4,000 sleeves a year are needed for the rotary valves of a hydraulic prosthetic knee. Each sits in a 7075 aluminium block and is the bearing and the metering edge for a hollow 5 mm core. From the shoulder in the block, the seat goes down as an 8 H6 bore, open at its lower end 34.5 mm down; above is a 10.5 mm counterbore, 11.5 mm deep. Oil at up to 200 bar enters 12 mm below the shoulder, from one side. It passes through two opposite 2.2 mm holes in the core, leaves by the core's open end at 20 mm, and drains through a drilling at 26 mm, on the side that it came from. An O-ring 3.2 x 1 on the core, 3.35 mm below the shoulder, keeps it from the motor. The core's 6.8 mm collar rests 1 mm above the shoulder. It turns by 110° between stops on a 1.5 mm pin, 3.3 mm off the axis and 2 mm above the shoulder; at the open stop the core's holes lie parallel to the pin and in line with the oil's way in. From above, a motor's 7.1 mm pilot reaches down to 8.9 mm. The oil may reach 110 °C.

Clean metering edges must last, so the sleeve is turned from stainless 420, hardened to 50 HRC and ground.

There is no room for O-rings on an 8 mm seat, so the fit itself must seal. Ground to 8.03 h5 for any seat, the shank would be 0.015 to 0.030 mm tight. At 110 °C the aluminium grows 0.009 mm more than the steel, and 0.006 would remain of the loosest fit. Where the block is only 3.5 mm thick outside the seat, that presses with about 19 MPa, less than the oil's 20, and may leak. So each shank is ground to its own measured seat, 0.024 to 0.030 mm tight, and stays with that block: hot, at least 0.015 remains, and about 47 MPa. Chilled in liquid nitrogen and dropped into a block at 150 °C, it goes in without force; the bore is lapped afterwards.

Oil arrives from one side only, which would press the core against the wall. A groove 3 mm wide leads it round to two opposite 2.2 mm ports. Under the groove 0.9 mm of wall is left, with about 75 MPa at 200 bar. A 3 mm hole drains the lower end. The bore is blind, so the sleeve also closes the open seat. Its 10 mm head holds the stop pin and centres the motor's pilot in a 7.2 mm mouth.

A sharp upper edge on the bore, under the collar, would cut the core's O-ring, 5.3 mm across, on its way in. So a smooth lead-in is turned there before hardening, opened to 5.5 mm at 20° to the axis. It is 0.7 mm deep, and leaves the collar a rim 0.65 mm wide to rest on.

The model, in CadQuery:

```python
"""Valve sleeve. Hardened and ground, shrunk into the block without force, and then lapped to its core. The shoulder in the block lies at z = 66.5, and z points up to the motor."""

import math
import cadquery as cq

EDGE = 0.5  # lead-in chamfers
BLOCK_END = 32
LOW_PORT = 40.5
VALVE_PORT = 54.5
SLEEVE_D, SLEEVE_SEAT, SLEEVE_HEAD_D, SLEEVE_HEAD_L, SLEEVE_FLOOR = 8, 66.5, 10, 11.3, 38
SLEEVE_TIGHT = 0.03  # ground 0.024 to 0.030 over its own measured seat; chilled in liquid nitrogen, it drops into the block at 150 C, and this fit alone seals it
ORIFICE_D = 2.2
DRAIN_D = 3
BELT_W = 3
BELT_DEPTH = 0.6
HOME_PIN_D = 1.5
HOME_PIN_AT = 3.3
CORE_D = 5
CORE_COLLAR_L = 2
LEAD_IN_D, LEAD_IN_ANGLE = 5.5, 20  # the core's O-ring is 5.3 across; degrees to the axis
COUPLER_LEAD = 0.3
NOSE_PILOT_D = 7.1
RUNNING = 0.05


def tan(degrees):
    return math.tan(math.radians(degrees))


SLEEVE_TOP = SLEEVE_SEAT + SLEEVE_HEAD_L


def groove(r, depth, start, width):
    """A groove in an outline that runs upward."""
    return [(r, start), (r - depth, start), (r - depth, start + width), (r, start + width)]


SLEEVE_MOUTH_D = NOSE_PILOT_D + 2 * RUNNING
CORE_SEAT = SLEEVE_SEAT + 1
LEAD_IN_L = (LEAD_IN_D - CORE_D) / 2 / tan(LEAD_IN_ANGLE)
HOME_PIN = (-HOME_PIN_AT, CORE_SEAT + CORE_COLLAR_L / 2)  # y and z

r, head = (SLEEVE_D + SLEEVE_TIGHT) / 2, SLEEVE_HEAD_D / 2
mouth, bore = SLEEVE_MOUTH_D / 2, CORE_D / 2

section = [
    (0, BLOCK_END),
    (r - EDGE, BLOCK_END),
    (r, BLOCK_END + EDGE),
    *groove(r, BELT_DEPTH, VALVE_PORT - BELT_W / 2, BELT_W),
    (r, SLEEVE_SEAT),
    (head, SLEEVE_SEAT),
    (head, SLEEVE_TOP),
    (mouth + COUPLER_LEAD, SLEEVE_TOP),
    (mouth, SLEEVE_TOP - COUPLER_LEAD),
    (mouth, CORE_SEAT),
    (LEAD_IN_D / 2, CORE_SEAT),  # lead-in for the core's O-ring, turned smooth before hardening
    (bore, CORE_SEAT - LEAD_IN_L),
    (bore, SLEEVE_FLOOR),
    (0, SLEEVE_FLOOR - bore / tan(59)),  # the drill's point
]
sleeve = cq.Workplane("XZ").polyline(section).close().revolve(360, (0, 0), (0, 1))

drain = cq.Workplane("YZ").center(0, LOW_PORT).circle(DRAIN_D / 2).extrude(SLEEVE_D)
# the groove feeds both orifices, so the oil does not press the core aside
orifices = cq.Workplane("YZ").center(0, VALVE_PORT).circle(ORIFICE_D / 2).extrude(SLEEVE_HEAD_D, both=True)
home_pin = cq.Workplane("YZ").center(*HOME_PIN).circle((HOME_PIN_D + RUNNING) / 2).extrude(SLEEVE_HEAD_D, both=True)

result = sleeve.cut(drain).cut(orifices).cut(home_pin)
```
